The front edge of a turning spray sleeve gets knocked against walls and ground, and needs a soft ring that also gives gloved fingers some hold. From the sleeve's front edge, its outside is 136 mm for 7 mm, then a groove of 133 mm runs to 17 mm, then it is 140 mm until 39 mm. Inside, water leaves a 120 mm lip, flared at 60 degrees a side, 3 mm behind the front edge and spreads into a fog of at least 80 degrees, which the ring mustn't choke. It must push on from the front by hand, come off for replacement, and live in sun, rain and foam. Plan for 500 rings a year.

EPDM takes the knocks and the weather, and stretches enough to need no fastener. A 131 mm bead inside the ring is pulled over the 136 mm front edge, a stretch of about 4%, and drops into the groove. Behind it, a 138 mm bore grips the sleeve's 140 mm.

The ring stands 9 mm ahead of the sleeve, so it touches before the sleeve's edge does. Its mouth opens from 136 to 156 mm over those 9 mm. That is 48 degrees a side, narrower than the lip's 60. Water that keeps to the lip's slope meets the rubber about halfway along the mouth and is turned inward, but no further than the mouth's own slope. The fog so stays about 96 degrees wide or more, above the 80 needed.

The outside is 168 mm at the front. Behind it stand 16 blocks, each 16 mm wide and 3.5 mm high, with gaps about as wide for fingers. The ring is compression moulded, with the mould parting near the bead's front edge; the bead is shallow enough to be stretched off the core.

The part in CadQuery (millimetres):

```python
"""Bumper."""

import cadquery as cq

BELL_D = 140
RIDGE_D, BEAD_SEAT = 136, (133, 7, 17)  # the bumper's bead lies behind the ridge
BUMPER_D, BUMPER_FRONT, BUMPER_RIM, BUMPER_BACK, BUMPER_STRETCH = 168, -9, 10, 31, 2
BLOCKS, BLOCK_W, BLOCK_D, BLOCK_ROOT_D, BLOCK_CORNER = 16, 16, 163, 156, 6


def outline(corners):
    """Half of the section of a turned shape."""
    points = [(c[0] / 2, c[1]) for c in corners]
    half = cq.Sketch().polygon(points + points[:1])
    for d, z, size in (c for c in corners if len(c) == 3):
        half.reset().vertices(cq.selectors.NearestToPointSelector((d / 2, z, 0)))
        half = half.fillet(size) if size > 0 else half.chamfer(-size)
    return half.reset()


bore, bead_d, bead_front, bead_back = BELL_D - BUMPER_STRETCH, BEAD_SEAT[0] - BUMPER_STRETCH, *BEAD_SEAT[1:]
section = outline([(RIDGE_D, 0), (BUMPER_D - 12, BUMPER_FRONT, 2), (BUMPER_D, BUMPER_FRONT, 4), (BUMPER_D, BUMPER_RIM, 1),
                   (BLOCK_ROOT_D, BUMPER_RIM), (BLOCK_ROOT_D, BUMPER_BACK, 1), (bore, BUMPER_BACK, -1),
                   (bore, bead_back), (bead_d, bead_back, -2), (bead_d, bead_front), (RIDGE_D, bead_front)])
bumper = cq.Workplane("XZ").placeSketch(section).revolve(360, (0, 0, 0), (0, 1, 0))

block_face = cq.Sketch().rect(BLOCK_W, 2 * (BUMPER_BACK - 1)).vertices().fillet(BLOCK_CORNER).reset()
block = (
    cq.Workplane("XZ")
    .moveTo((BELL_D + 4) / 2, BUMPER_RIM - 2)
    .rect((BLOCK_D - BELL_D - 4) / 2, BUMPER_BACK - BUMPER_RIM + 2, centered=False)
    .revolve(360 / BLOCKS, (0, 0, 0), (0, 1, 0))
    .rotate((0, 0, 0), (0, 0, 1), -180 / BLOCKS)
    .intersect(cq.Workplane("YZ").placeSketch(block_face).extrude(BLOCK_D))
)
block = block.faces(">X").edges("not <Z").fillet(2.5)

blocks = (
    cq.Workplane("XY")
    .polarArray(0, -90 / BLOCKS, 360, BLOCKS)
    .eachpoint(lambda loc: block.val().moved(loc))
)

result = bumper.union(blocks)
```
